A small aerial mast stands on a drone's top plate, which is only 1.2 mm aluminium sheet. Something between the two must keep a pull on the mast from buckling the sheet.

- Datum: the mast's centre line. The mast's foot covers x = -10 to 7.5 mm and y = ±14 mm, with two screws at x = -6, y = ±10 mm.
- The top plate is drilled 3.4 mm for those two, and also at x = -6, y = -22 and 20 mm.
- Someone may pull the mast's tip with 20 N, 168 mm above this part, from any side.
- Other equipment stands nearby: stay within x = ±15 mm.
- Outdoors, washed daily; 120 a year; keep it light.

The pull makes 20 N × 168 mm = 3.4 N·m. Along y, on the mast's foot alone, the far screw would drag on the thin sheet with about 140 N, over a lever of 24 mm. A longer plate with its own screws at y = -22 and 20 doubles that lever to 48 mm and halves the force. A pull toward -x has a lever of only 4 mm at the foot, which puts some 420 N on each of its two screws, and is still to be tested.

So it is a strip of 19 × 54 mm: a little wider than the foot, and 6 mm past the outer screws. All four holes are 3.4 mm clearance holes, as the screws pass on through the sheet.

At 3 mm thick, phenolic laminate is stiff enough to spread the load and about half the weight of aluminium. It doesn't corrode either. A router cuts outline and holes from sheet in one go.

The part in CadQuery (millimetres):

```python
"""Mast plate."""

import cadquery as cq

THICK_PLATE = 3
MAST_SCREWS = [(-6, -22), (-6, 20)]
FOOT_SCREWS = [(-6, -10), (-6, 10)]
CLEAR = {2.5: 2.9, 3: 3.4, 4: 4.5, 5: 5.5}


plate = (
    cq.Workplane("XY")
    .box(19, 54, THICK_PLATE, centered=(True, True, False))
    .edges("|Z")
    .fillet(4)
    .translate((-1.5, -1, 0))
)

screws = (
    cq.Workplane("XY")
    .pushPoints(MAST_SCREWS + FOOT_SCREWS)
    .circle(CLEAR[3] / 2)
    .extrude(THICK_PLATE)
)

result = plate.cut(screws)
```
